A robot's hand tilts 120° each way between two cheeks. This part is bolted to the hand and carries it in the far cheek, while a drive shaft runs through its middle. The payload alone puts up to about 4.6 kN on its bearing, when it pulls obliquely.

Datum: the wrist centre, outward along the tilt axis.
- Hand: face at 115, bore 72 H7 inward of it, six M8 on a 96 mm circle.
- Oil seal 120 x 140 x 7 from 120 to 127, already in the cheek when this part goes in.
- Ball bearing 120 x 165 x 22, from 128 to 150.
- Drive shaft, 20 mm: bearings 20 x 42 x 12 at 72 to 84 and 178 to 190; two seals 20 x 38 x 7, at 86 and 169, keep two oil baths apart.
- A gear turns beyond 190.

Everything goes in from outside, through the cheek. 500 a year.

One turned piece of C45 does both jobs, so the drive shaft's bearings and the tilt bearing share one axis.

Outside, a 71.96 mm spigot centres it in the hand, and its face seats at 115. A cone then rises from 115 to 120 mm over 6 mm and opens the lip of the seal that is already in place. The journal is 120.02 mm, a light press for the tilt bearing, which is fitted on the bench against a 130 mm collar. On its way there the bearing crosses the track of the oil seal, which a cold press would score. So it is first warmed by 80 °C, which opens its bore by about 0.11 mm and lets it pass freely.

Six 9 mm holes run lengthwise through the body to the hand's M8 threads. They leave 7.5 mm of metal below the journal, so the screws need no flange of their own. The holes open into the cheek's oil, and the joint at 115 lies in the open gap between hand and cheek, so its face and the screws are laid in sealant.

Inside, both ends are bored for the shaft's bearings, against shoulders at 84 and 178. Next to each shoulder is a 38 mm seat for a seal, and the bore between is 36 mm. The outer end shrinks to 56 mm, which still leaves 7 mm round the bearing.

CAD program (build123d, mm):

```python
"""Trunnion."""

import math
from collections import namedtuple
from types import SimpleNamespace as Sizes
from build123d import *

Holes = namedtuple("Holes", "face points d depth kind seat pitch", defaults=("clear", None, None))
Round = namedtuple("Round", "outside inside grooves", defaults=((), ()))


def circle_of(pcd, count, first=0.5):
    """Evenly spaced places; the first lies that share of a step past +x."""
    return [polar(pcd / 2, 360 * (k + first) / count) for k in range(count)]


def polar(r, degrees):
    return r * math.cos(math.radians(degrees)), r * math.sin(math.radians(degrees))


def steps(start, *lengths):
    """A stepped outline from z = start; each step is (diameter, z of its end)."""
    ends = [start, *(z for _, z in lengths)]
    return [(d, z) for k, (d, _) in enumerate(lengths) for z in ends[k:k + 2]]


def facing(way, x=0, y=0, z=0):
    """The plane through a point that looks along an axis."""
    out = tuple((1 if way[0] == "+" else -1) * (way[1] == a) for a in "XYZ")
    return Plane((x, y, z), x_dir=(0, 1, 0) if way[1] == "X" else (1, 0, 0), z_dir=out)


LEAD_IN = 0.5
DRILL_POINT = 0.3  # of its diameter, at 118 degrees
SLIP = 0.04
BEARING_FIT = 0.01
TIGHT = 0.02
PITCH = {3: 0.5, 4: 0.7, 5: 0.8, 6: 1, 8: 1.25, 10: 1.5, 12: 1.75, 16: 2, 20: 2.5}
CLEAR = {3: 3.4, 4: 4.5, 5: 5.5, 6: 6.6, 8: 9, 10: 11, 12: 13.5, 16: 17.5, 20: 22}
SMALL_KEY = Sizes(w=6, h=6, length=16, sunk=3.5)  # DIN 6885 A
DUCT_DEPTH = 170
WRIST = Sizes(rear=310, neck=140, apex=215, gap=120, floor=148, face=220, swing=120, wall=11, cheek_walls=(21, 14), rim=24, room=104, plate=283, flat=147, pad=22)
SHAFT_BEARING = (20, 42, 12)
TILT_BEARING = (120, 165, 22)
SLEEVE_SEAL = (20, 38, 7)
TILT_SEAL = (120, 140, 7)
TILT_Y = WRIST.gap + TILT_SEAL[2] + 1 + TILT_BEARING[2]  # the outer face of the tilt bearing
SLEEVE = Sizes(d=72, z=(72, 190), nose=56)
SLEEVE.shoulders, SLEEVE.seals = ((SLEEVE.z[0] + deep, SLEEVE.z[1] - deep) for deep in (SHAFT_BEARING[2], SHAFT_BEARING[2] + 2 + SLEEVE_SEAL[2]))
SLEEVE_BORE = steps(SLEEVE.z[0], (SHAFT_BEARING[1] + BEARING_FIT, SLEEVE.shoulders[0]), (SLEEVE_SEAL[1], SLEEVE.seals[0]), (36, SLEEVE.seals[1]), (SLEEVE_SEAL[1], SLEEVE.shoulders[1]), (SHAFT_BEARING[1] - BEARING_FIT, SLEEVE.z[1]))
TRUNNION_POINTS = circle_of(96, 6)
HAND = Sizes(r=114, side=115, boss=(92, 84), face=205, room=94, room_y=80, web=126)
TRUNNION = Round([*steps(SLEEVE.z[0], (SLEEVE.d - SLIP, HAND.side)), (TILT_BEARING[0] - 5, HAND.side), *steps(WRIST.gap + 1, (TILT_BEARING[0] + TIGHT, TILT_Y), (130, TILT_Y + 4), (SLEEVE.nose, SLEEVE.z[1]))], SLEEVE_BORE)
TRUNNION_HOLES = [Holes(facing("+Z", z=TILT_Y + 4), TRUNNION_POINTS, CLEAR[8], TILT_Y + 4 - HAND.side)]


def spin(points, on=Plane.XY, mode=Mode.ADD):
    """Revolves an outline of (radius, height) about the normal of a plane."""
    with BuildSketch(Plane(on.origin, x_dir=on.x_dir, z_dir=-on.y_dir)) as outline:
        Polygon(*points, align=None)
    revolve(outline.sketch, Axis(on.origin, on.z_dir), mode=mode)


def disc(d, z0, z1, on=Plane.XY, mode=Mode.ADD, bore=0):
    spin([(bore / 2, z0), (d / 2, z0), (d / 2, z1), (bore / 2, z1)], on, mode)


def chamfered(shape):
    """The closed outline of a turned piece as (radius, z), with a lead-in at each square outer corner."""
    inside = shape.inside or [(0, shape.outside[0][1]), (0, shape.outside[-1][1])]
    points = [Vector(d / 2, z) for d, z in (*shape.outside, *inside[::-1])]
    outline = []
    for a, p, b in zip(points[-1:] + points, points, points[1:] + points[:1]):
        u, v = (p - a).normalized(), (b - p).normalized()
        square = p.X > 0 and u.cross(v).Z > 0.99 and min((p - a).length, (b - p).length) > 2 * LEAD_IN
        outline += [p - u * LEAD_IN, p + v * LEAD_IN] if square else [p]
    return [(p.X, p.Y) for p in outline]


def listed(holes):
    return list(vars(holes).values()) if isinstance(holes, Sizes) else list(holes)


def pilot(h):
    """Diameter and depth of the drilled hole under a thread or reamed seat."""
    if h.kind in ("clear", "blind"):
        return h.d, h.depth
    if h.kind.startswith("ream"):
        return round(h.d) - 0.25, h.depth + 3 * (h.kind == "ream")
    pitch = h.pitch or PITCH[h.d]
    return h.d - pitch, {"tap": h.depth + 3 * pitch, "tap through": h.depth, "duct": DUCT_DEPTH}[h.kind]


def drill(holes):
    """Cuts sets of holes; threads are plain, at their major diameter."""
    cutters = []
    for h in listed(holes):
        (core, deep), (wide, sunk) = pilot(h), h.seat or (h.d, 0)
        outline = steps(1 + 2 * (h.kind == "blind"), *[(wide, -sunk)] * bool(sunk), *[(h.d, -h.depth)] * bool(h.depth), *[(core, -deep)] * (deep > h.depth))
        tip = max(deep, sunk) + DRILL_POINT * core * (h.kind in ("blind", "ream home"))
        wire = Wire.make_polygon([(d / 2, 0, z) for d, z in [(0, outline[0][1]), *outline, (0, -tip)]])
        cutter = Solid.revolve(Face(wire), 360, Axis.Z)
        cutters += [cutter.moved(h.face.location * Pos(x, y)) for x, y in h.points]
    if cutters:
        add(cutters, mode=Mode.SUBTRACT)


def keyseat(d, z, key=SMALL_KEY):
    with BuildSketch(Plane((round(d) / 2 - key.sunk, 0, z), x_dir=(0, 0, 1), z_dir=(1, 0, 0))) as slot:
        SlotOverall(key.length, key.w)
    extrude(slot.sketch, key.h, mode=Mode.SUBTRACT)


shape = TRUNNION
holes = TRUNNION_HOLES
keys = ()

with BuildPart() as piece:
    spin(chamfered(shape))
    for d, z0, z1 in shape.grooves:
        disc(d + 20, z0, z1, mode=Mode.SUBTRACT, bore=d)
    drill(holes)
    for key in keys:
        keyseat(*key)

result = piece.part
```
